Rear cover and fixed mount of a gimbal motor, 3,000 a year, for dry air. Datum z = 0: the base's 60 mm shoulder, positive rearward.

- Base: register 56.9, 1 high; rear face at z 1. M3 threads on 43 at 90, 210 and 330 degrees.
- Brackets on your rear face: four M3 on 26 at 0 degrees, four each on 31 and 45 at 45 degrees. Their screws reach 4 mm in.
- Sensor board: 18 mm disc, 1.2 thick, chip 1.2 high in the middle. The chip's face sits at z 3.3, on the axis, 1 mm from a turning magnet.
- Solder pads at y -23, within x ±3.5, must stay reachable; a three-wire lead leaves there too.
- Without the sensor, the middle stays open for a 12.5 mm capsule's wires.

Loads: 25 N sideways at z -96, 0.45 N m, 11 W of heat outward. Limits: 66 mm diameter, z 9.8.

The cover carries the whole motor, passes its heat to the bracket and sets the sensor's gap. It is 6061. Lip, board seat and centre hole are turned in one chucking, so the chip lands on the axis; holes and notch are milled.

The floor is 3 mm thick, all of it thread for the brackets' screws. On the 26 mm circle the tilting load pulls about 100 N on a screw. With the outside at z 7.3, a bracket screw has 6.3 mm before it meets the base.

A round seat, 18.2 mm across and 1.4 mm deep, puts the board's back at z 5.7 and so the chip's face at 3.3. The centre hole is 13 mm.

The three fixing holes are countersunk, to leave the rear face flat for brackets. A notch 10.4 mm wide opens the pads and lets the lead out, and a 1.2 mm bridge keeps the lip a closed ring.

The model, in FreeCAD:

```python
"""Cover. The fixed mount; z = 0 is its lip."""

import math
import FreeCAD as App
import Part
from FreeCAD import Vector

BODY_D = 60
LEAD_IN = 0.3
BREAK = 0.2
M3 = 3
M3_CLEAR = 3.4
INNER_PCD = 26  # four M3 for a bracket; a screw has 6.3 mm of room before it meets the base
MIDDLE_PCD, OUTER_PCD = 31, 45  # four M3 each, on the diagonals, in the cover and in the base
SCREW_PCD = 43  # the cover's three screws
COVER_H, COVER_FLOOR, COVER_CHAMFER, COVER_HOLE_D = 7.3, 3, 1.5, 13
LIP_BORE, LIP_DEPTH, COVER_BORE = 57, 2.6, 54.6
NOTCH_W, NOTCH_BACK, NOTCH_R, BRIDGE_H = 10.4, 17.9, 2.5, 1.2
SCREW_HEAD_D = 6
SCREW_EDGE = 0.2
SINK_D = SCREW_HEAD_D + 2 * SCREW_EDGE
RECESS_DEPTH, RECESS_PLAY = 1.4, 0.1  # a round seat centres the encoder board on the axis
ENCODER_D = 18
RECESS_D = ENCODER_D + 2 * RECESS_PLAY


def polar(radius, angle):
    return radius * math.cos(math.radians(angle)), radius * math.sin(math.radians(angle))


def bolt_circle(pcd, count, start):
    return [polar(pcd / 2, start + k * 360 / count) for k in range(count)]


INNER_HOLES = bolt_circle(INNER_PCD, 4, 0)
MIDDLE_HOLES = bolt_circle(MIDDLE_PCD, 4, 45)
OUTER_HOLES = bolt_circle(OUTER_PCD, 4, 45)
SCREW_HOLES = bolt_circle(SCREW_PCD, 3, 90)


def half_section(*corners):
    """The face to revolve, from corners (diameter, z) or (diameter, z, chamfer)."""
    points = [Vector(c[0] / 2, 0, c[1]) for c in corners]
    outline = []
    for i, c in enumerate(corners):
        p = points[i]
        if len(c) == 3:
            for other in (points[i - 1], points[(i + 1) % len(points)]):
                outline.append(p + (other - p).normalize() * c[2])
        else:
            outline.append(p)
    return Part.Face(Part.makePolygon(outline + [outline[0]]))


floor = COVER_H - COVER_FLOOR
seat = floor + RECESS_DEPTH
cover = half_section(
    (LIP_BORE, 0, LEAD_IN), (BODY_D, 0, BREAK), (BODY_D, COVER_H, COVER_CHAMFER), (COVER_HOLE_D, COVER_H, BREAK / 2),
    (COVER_HOLE_D, seat), (RECESS_D, seat), (RECESS_D, floor, LEAD_IN), (COVER_BORE, floor), (COVER_BORE, LIP_DEPTH),
    (LIP_BORE, LIP_DEPTH)).revolve(Vector(0, 0, 0), Vector(0, 0, 1), 360)

# the notch over the phase board leaves a bridge at the lip
notch = Part.makeBox(NOTCH_W, BODY_D / 2, COVER_H, Vector(-NOTCH_W / 2, -NOTCH_BACK - BODY_D / 2, BRIDGE_H))
notch = notch.makeFillet(NOTCH_R, [e for e in notch.Edges if e.BoundBox.ZLength > COVER_H / 2])
cover = cover.cut(notch)

for x, y in INNER_HOLES + MIDDLE_HOLES + OUTER_HOLES:
    cover = cover.cut(Part.makeCylinder(M3 / 2, COVER_H + 2, Vector(x, y, -1)))
for x, y in SCREW_HOLES:
    cover = cover.cut(Part.makeCylinder(M3_CLEAR / 2, COVER_H + 2, Vector(x, y, -1)))
    # 90 degree countersink
    cover = cover.cut(Part.makeCone(0, SINK_D / 2, SINK_D / 2, Vector(x, y, COVER_H - SINK_D / 2)))

result = cover
Part.show(result)
```
